Two chain stays of a bicycle's swingarm, aluminium boxes 19.05 mm wide and 31.75 mm high, spread from the pivot at 7.1 degrees each, and this cross member ties them together 95 mm behind the pivot axis, where their inner faces are 98 mm apart. Two upright plates, 4.76 mm thick, 28 mm long and 25 mm apart, stand on its top and bring in up to 6.3 kN from the rear shock. Higher up, the plates are also welded to a hoop that runs back to both rear dropouts. The seat tube ends 32 mm behind the pivot axis and the tyre begins at 154 mm; the yearly need is 30,000, for outdoor use.

I treat the member as a beam that takes the whole shock load straight down, although the hoop shares it. The hoop can't be left out, though: at full stroke the shock pushes down and rearward along a line about 160 mm from the member's axis, and without the hoop that would twist the member with about 1 kN m. Half of 6.3 kN enters 15 mm from the middle on each side, which gives 107 N m at the centre.

A 6061 box tube 38.1 mm long in the direction of travel, 25.4 mm high and 3 mm thick has a section modulus of about 2,200 mm³ at its vent hole, so the stress is about 49 MPa. The height leaves 3 mm of the stay above and below for the weld, which there runs onto the stay's rounded corner, of 4 mm radius. The 38.1 mm gives the plates' 28 mm feet a full seat, and the rear face still stays 40 mm from the tyre.

Both ends are sawn at the stays' 7.1 degrees, so no coping is needed. A 4 mm hole in the middle of the underside vents the closed tube during welding and drains it afterwards.

The model, in CadQuery:

```python
"""Bridge. The origin is its middle, 95 mm behind the pivot axis; X runs to the rear along the swingarm, Y across it and Z up."""

import cadquery as cq
from math import atan2, cos, degrees, radians, tan

INCH = 25.4
REAR_PLATE = 9.53
WALL, CORNER = 3, 4  # box tubes
VENT = 4
REAR_X = 175 / 2
STAY_W = 0.75 * INCH
STAY_X = 47
STAY_L = 365
BRIDGE_Y, BRIDGE_W, BRIDGE_H = 95, 1.5 * INCH, INCH

DROPOUT_X = REAR_X + REAR_PLATE / 2
STAY_SPLAY = degrees(atan2(DROPOUT_X - STAY_X, STAY_L))


def box_tube(w, h, length):
    outer = cq.Workplane("XY").box(w, length, h).edges("|Y").fillet(CORNER)
    inner = (
        cq.Workplane("XY")
        .box(w - 2 * WALL, length, h - 2 * WALL)
        .edges("|Y")
        .fillet(CORNER - WALL)
    )
    return outer.cut(inner)


half = STAY_X + BRIDGE_Y * tan(radians(STAY_SPLAY)) - STAY_W / 2 / cos(radians(STAY_SPLAY))

# plan between the splayed stays, wider than the tube
slant = BRIDGE_W * tan(radians(STAY_SPLAY))
plan = (
    cq.Workplane("XY")
    .polyline(
        [
            (-BRIDGE_W, -half + slant),
            (BRIDGE_W, -half - slant),
            (BRIDGE_W, half + slant),
            (-BRIDGE_W, half - slant),
        ]
    )
    .close()
    .extrude(BRIDGE_H, both=True)
)
vent = cq.Workplane("XY").circle(VENT / 2).extrude(-BRIDGE_H)

result = box_tube(BRIDGE_W, BRIDGE_H, 4 * half).intersect(plan).cut(vent)
```
